A delivery robot carries its sealed electronics box on a steel keel along its centre line. This part reaches out from the keel to one of the box's four fixing points. Sizes count from the robot's middle and from the ground.

- Keel: welded steel tube, its side 12.5 mm from the centre line, 100 to 125 mm high.
- Box: flat underside at 125 mm. An M6 screw comes down from inside it, 110 mm to the side and 114 mm fore or aft. No water may rise through the screw hole.
- Load: a quarter of a 20 kg box at 3 g, about 150 N downward at the screw.
- Room: nothing below 95 mm, nor farther out than 133 mm, where the nuts of the box's side door end.
- Road spray and salt.
- 160 a year.

The part is a short cantilever off the keel, so I saw it from the keel's own kind of tube, 25 x 25 x 1.5 in S235. Top and bottom then lie flush with the keel, the box rests on both, and the joint needs only a square cut.

The load is small: 150 N x 97.5 mm gives about 15 MPa at the weld. The depth comes from the screw. To keep water out, it goes into a closed M6 rivet nut, which needs a 9 mm hole in the top wall and 19 mm of depth. The nut stops only what would come up the thread, so the box is also bedded on sealant all round the hole. This tube offers 23.5 mm; a 20 mm one would offer 18.5 and the nut would strike its floor.

A length of 115 mm leaves 17.5 mm of tube beyond the screw. The hole is drilled in a jig, and the part is coated with the welded frame.

The model, in FreeCAD:

```python
"""Tub bearer. Origin in the middle of the tube, 70 mm to the side of the robot's middle, 114 fore or aft and 112.5 above the ground; x points outward, z up."""

import FreeCAD as App
import Part
from FreeCAD import Vector

STEEL_WALL = 1.5
TUBE_R = 3
KEEL = 25
BEARER_L = 115
TUB_BOLT_X = 110


def block(length, w, h, r):
    """A box centred on the origin, its edges along x rounded to r."""
    box = Part.makeBox(length, w, h, Vector(-length / 2, -w / 2, -h / 2))
    return box.makeFillet(r, [e for e in box.Edges if e.BoundBox.XLength > length / 2])


def box_tube(w, h, wall, length, r):
    return block(length, w, h, r).cut(block(length, w - 2 * wall, h - 2 * wall, r - wall))


RIVET_NUTS = {5: (7, 11), 6: (9, 14), 8: (11, 16)}  # hole and length of the open kind, with a small head that sinks flush; the closed M6 used here is 19 long

tube = box_tube(KEEL, KEEL, STEEL_WALL, BEARER_L, TUBE_R)
hole = Part.makeCylinder(RIVET_NUTS[6][0] / 2, KEEL, Vector(TUB_BOLT_X - (KEEL + BEARER_L) / 2, 0, 0))

result = tube.cut(hole)
Part.show(result)
```
